A servo motor's rear bearing and its encoder share one support, which also closes the housing. From the housing's end face, rearward positive, with x to the right and y up as seen from the rear: the housing bore is 164.75 mm, with an O-ring in a 170.15 mm counterbore at its mouth; outside, the housing is a 179 mm round with flats 111 mm wide and 180 mm apart, and four 16 mm side rails that reach the same 180 mm; a steel bearing sleeve, 70.1 mm outside, lies from -17 to 3.8 mm; a 20 mm shaft neck passes through. An encoder cover with a 100 mm bore seats at 7 mm, held by four M4 on a 121 mm circle and clocked by two 3 mm pins at (±22, 71) mm. The encoder's two feet, left and right of the axis, rest at 18.7 mm on a 33 mm radius, with M3 screws in slots that allow 16° each way; setting needs 36° each way. Four M6 body screws pass at (-47.5, 83), (-83, -47.5), (47.5, -83) and (83, 47.5) mm. The bearing load is 760 N radially, with a 120 N axial spring. Yearly need: 6,000.

Thin walls, ribs and many small bosses suit pressure die casting, so I use A380 and machine only the fitting faces. The plate is 7 mm thick at the joint and 4 to 4.6 mm between eight 3 mm ribs. Its outline has flats and rails that take the body screws outside the sealed bore.

The bearing hub reaches 17 mm into the motor, which puts the bearing inside the housing's length. It is bored 70 mm for a 0.1 mm press on the sleeve. A 164.73 mm spigot centres the shield in the housing, and a 99.9 mm one centres the cover.

The feet's slots cover only 16° of the 36° needed. I therefore cast three pads per foot, 30° apart, which extends the range to 46° each way. All six are faced at 18.7 mm and tapped M3. The M4 and M3 holes are blind, and so are the pin holes, 5 mm deep.

The part in CadQuery (millimetres):

```python
"""Rear shield. z = 0 is the housing's end face, and z runs rearward.

BODY_END, HOUSING_END, REAR_BEARING_Z and ENCODER_Z count from the motor's mounting face, 167 mm further forward.
"""

import math
import cadquery as cq

PITCH = {3: 0.5, 4: 0.7, 5: 0.8, 6: 1.0}  # ISO metric coarse
CLEARANCE = {3: 3.4, 4: 4.5, 5: 5.5, 6: 6.6}
MOUTH = 0.3  # chamfer of a tapped hole
LEAD = 0.5  # lead-in of spigots and seats
STOCK = 0.6
SPIGOT_PLAY = 0.1  # of the encoder cover
SHIELD_PLAY = 0.02  # the shields' spigots centre the rotor: h6 in JS7 seats, 0 to 0.065 of play as turned
FRAME = 180
SHIELD_WALL, INNER_RIBS, INNER_RIB = 4, 8, 3
SPIGOT_H = 4.5
TUBE_D, FLAT_W = 179, 111
RAIL_H, LEDGE_H, LEDGE_W = 16, 2.5, 169
BODY_END = 174
REAR_T = 7  # the rear shield's share of the body
HOUSING_END = BODY_END - REAR_T
TIE_AT = (FLAT_W / 2 - RAIL_H / 2, 83)
TIES = [(-TIE_AT[0], TIE_AT[1]), (-TIE_AT[1], -TIE_AT[0]), (TIE_AT[0], -TIE_AT[1]), (TIE_AT[1], TIE_AT[0])]
REAR_BEARING, REAR_BEARING_Z = (30, 62, 16), 150  # 6206, floating
WAVE_H = 2.8
LINER_WALL = 4
LINER_LIP = 2
REAR_LINER = (REAR_BEARING[1], 52, REAR_BEARING[2] + WAVE_H)
STATOR_OD = 165
SHRINK_FIT = 0.25  # the stator is shrunk into the housing, whose bore is this much smaller
NECK_D = 20
ENCODER_Z = 186
FLEXURE_T = 0.3
FLEXURE_OUTER = 33
PAD_ANGLES = [side + step for side in (0, 180) for step in (-30, 0, 30)]  # three pairs of pads widen the slots' 16 degrees each way to 46; setting needs 36
FLEXURE_TAP = 6.5
COVER_SPIGOT_D = 100
COVER_SPIGOT_H = 5
COVER_PCD = 121
COVER_TAP = 7.4
PIN_D = 3
PIN_DEPTH = 5
PINS = [(-22, 71), (22, 71)]
DIAGONALS = (45, 135, 225, 315)


def polar(radius, angle):
    return radius * math.cos(math.radians(angle)), radius * math.sin(math.radians(angle))


def turned(corners):
    """A round shape about z, by the corners (r, z) or (r, z, radius) of its half section."""
    points = [c[:2] for c in corners]
    sketch = cq.Sketch().polygon([*points, points[0]])
    for corner in corners:
        if len(corner) == 3:
            nearest = cq.selectors.NearestToPointSelector((*corner[:2], 0))
            sketch = sketch.reset().vertices(nearest).fillet(corner[2])
    return cq.Workplane("XZ").placeSketch(sketch.reset()).revolve(360, (0, 0, 0), (0, 1, 0))


def drilled_depth(d, depth):
    """Full-diameter depth of the core hole under a blind thread."""
    return round(depth + 1.5 * PITCH[d] + 0.05, 2)


def tapped_hole(d, depth, point=140):
    """A blind thread down from z = 0, with its chamfer and core hole."""
    core, bottom = (d - PITCH[d]) / 2, drilled_depth(d, depth)
    tip = bottom + core / math.tan(math.radians(point / 2))
    return turned([(0, 0), (d / 2 + MOUTH, 0), (d / 2, -MOUTH), (d / 2, -depth), (core, -depth), (core, -bottom), (0, -tip)])


def pocket(fields, depth, draft, root):
    """The room of cast pockets: the fields drawn in with draft, with a radius round the floor."""
    return cq.Workplane("XY").newObject(fields).extrude(depth, taper=draft).faces(">Z").edges().fillet(root)


def ribbed_ring(radii, ribs, rib, corner, bosses=()):
    """The fields of a ring between radial ribs, and round bosses (radius, angle, width, length outward; inward if negative)."""
    fields = (
        cq.Sketch()
        .circle(radii[1])
        .circle(radii[0], mode="s")
        .parray(radii[1], 0, 360, ribs)
        .rect(2 * radii[1], rib, mode="s")
        .reset()
    )
    for radius, angle, width, length in bosses:
        fields = fields.push([polar(radius + length / 2, angle)]).slot(abs(length), width, angle, mode="s").reset()
    return [face.fillet2D(corner, sharp_corners(face)) for face in fields.clean()]


def sharp_corners(face):
    """The vertices in which two edges meet at an angle."""
    ends = [(edge.positionAt(end), edge.tangentAt(end)) for edge in face.Edges() for end in (0, 1)]
    ways = [(vertex, [way for at, way in ends if (at - vertex.Center()).Length < 1e-5]) for vertex in face.Vertices()]
    return [vertex for vertex, pair in ways if abs(pair[0].dot(pair[1])) < 0.999]


def body_outline(z, inset=0.0):
    """Round tube with a flat top and bottom and four side rails; the corners stay open for the mounting bolts."""
    less = 2 * inset
    rail_y, ledge_y = (FLAT_W - RAIL_H) / 2, (FLAT_W - 2 * RAIL_H) / 2
    body = (
        cq.Sketch()
        .circle(TUBE_D / 2 - inset)
        .rect(FLAT_W - less, FRAME - less)
        .push([(0, -rail_y), (0, rail_y)])
        .rect(FRAME - less, RAIL_H - less)
        .reset()
        .push([(0, -ledge_y), (0, ledge_y)])
        .rect(LEDGE_W - less, 2 * LEDGE_H - less)
        .reset()
        .clean()
    )
    face = list(body)[0]
    return face.fillet2D(0.8, sharp_corners(face)).outerWire().moved(cq.Location((0, 0, z)))


HOUSING_BORE = STATOR_OD - SHRINK_FIT
REAR_SEAT_R = REAR_LINER[0] / 2 + LINER_WALL
REAR_BOSS_Z = REAR_BEARING_Z - HOUSING_END
REAR_SEAT_Z = REAR_BOSS_Z + REAR_LINER[2] + LINER_LIP
REAR_SPIGOT_R = (HOUSING_BORE - SHIELD_PLAY) / 2
COVER_SPIGOT_R = (COVER_SPIGOT_D - SPIGOT_PLAY) / 2
COVER_RIM = REAR_T + COVER_SPIGOT_H
PAD_TOP = ENCODER_Z - FLEXURE_T - HOUSING_END
BODY_R = math.hypot(FRAME, FLAT_W) / 2
COVER_SPIGOT_CUT = [(COVER_SPIGOT_R - LEAD, COVER_RIM), (COVER_SPIGOT_R, COVER_RIM - LEAD), (COVER_SPIGOT_R, REAR_T), (BODY_R + 1, REAR_T)]
REAR_SPIGOT_CUT = [(REAR_SPIGOT_R - LEAD, -SPIGOT_H), (REAR_SPIGOT_R, LEAD - SPIGOT_H), (REAR_SPIGOT_R, 0), (BODY_R + 1, 0)]
REAR_SEAT_CUT = [(REAR_SEAT_R + LEAD, REAR_BOSS_Z), (REAR_SEAT_R, REAR_BOSS_Z + LEAD), (REAR_SEAT_R, REAR_SEAT_Z), (REAR_SEAT_R - 8, REAR_SEAT_Z)]


def rear_shield_casting():
    seat, spigot, ring, hole = REAR_SEAT_R - STOCK, REAR_SPIGOT_R + STOCK, COVER_SPIGOT_R + STOCK, NECK_D / 2 + 1.5
    body = cq.Solid.makeLoft([body_outline(-STOCK), body_outline(REAR_T + STOCK, 0.24)], True)
    casting = cq.Workplane(obj=body).cut(cq.Workplane("XY").cylinder(2 * FRAME, REAR_SPIGOT_R))
    casting = casting.union(turned([
        (seat + 0.2, REAR_BOSS_Z), (seat + 4.6, REAR_BOSS_Z, 0.8), (seat + 5.1, -SPIGOT_H, 0.8), (spigot - 0.1, -SPIGOT_H), (spigot + 0.1, -STOCK, 0.8),
        (spigot + 2, -STOCK), (spigot + 2, REAR_T + STOCK), (ring + 0.1, REAR_T + STOCK, 0.8), (ring - 0.1, COVER_RIM), (ring - 3.8, COVER_RIM, 0.8), (ring - 4.2, REAR_T + STOCK, 1),
        (hole + 0.3, REAR_T + STOCK), (hole, REAR_SEAT_Z + 0.4), (seat - 7.5, REAR_SEAT_Z + 0.4), (seat - 6.5, REAR_SEAT_Z - STOCK), (seat - 0.6, REAR_SEAT_Z - STOCK, 0.8)]))
    bosses = [(COVER_PCD / 2, a, 8.5, -1) for a in DIAGONALS] + [(math.hypot(x, y), math.degrees(math.atan2(y, x)), 6.5, 8) for x, y in PINS]
    inside = ribbed_ring((seat + 6.5, REAR_SPIGOT_R - 3.5), INNER_RIBS, INNER_RIB, 2.2, bosses)
    casting = casting.cut(pocket(inside, SPIGOT_H + REAR_T - SHIELD_WALL, 3.5, 1.2).translate((0, 0, -SPIGOT_H)))
    pad = cq.Workplane(obj=cq.Solid.makeCone(4.1, 3.6, PAD_TOP + STOCK - REAR_T))
    for a in PAD_ANGLES:
        casting = casting.union(pad.translate((*polar(FLEXURE_OUTER, a), REAR_T)))
    return casting


shield = (
    rear_shield_casting()
    .cut(turned([*COVER_SPIGOT_CUT, (BODY_R + 1, COVER_RIM)]))
    .cut(turned([*REAR_SPIGOT_CUT, (BODY_R + 1, -SPIGOT_H)]))
    .cut(turned([*REAR_SEAT_CUT, (REAR_SEAT_CUT[-1][0], REAR_BOSS_Z)]))
    .cut(cq.Workplane("XY", origin=(0, 0, PAD_TOP)).rect(FRAME, FRAME).extrude(2 * STOCK))
)
for a in DIAGONALS:
    shield = shield.cut(tapped_hole(4, COVER_TAP).translate((*polar(COVER_PCD / 2, a), REAR_T)))
for a in PAD_ANGLES:
    shield = shield.cut(tapped_hole(3, FLEXURE_TAP).translate((*polar(FLEXURE_OUTER, a), PAD_TOP)))

result = (
    shield.copyWorkplane(cq.Workplane("XY", origin=(0, 0, REAR_T)))
    .pushPoints(TIES)
    .hole(CLEARANCE[6])
    .pushPoints(PINS)
    .cskHole(PIN_D, PIN_D + 2 * MOUTH, 90, PIN_DEPTH)
)
```
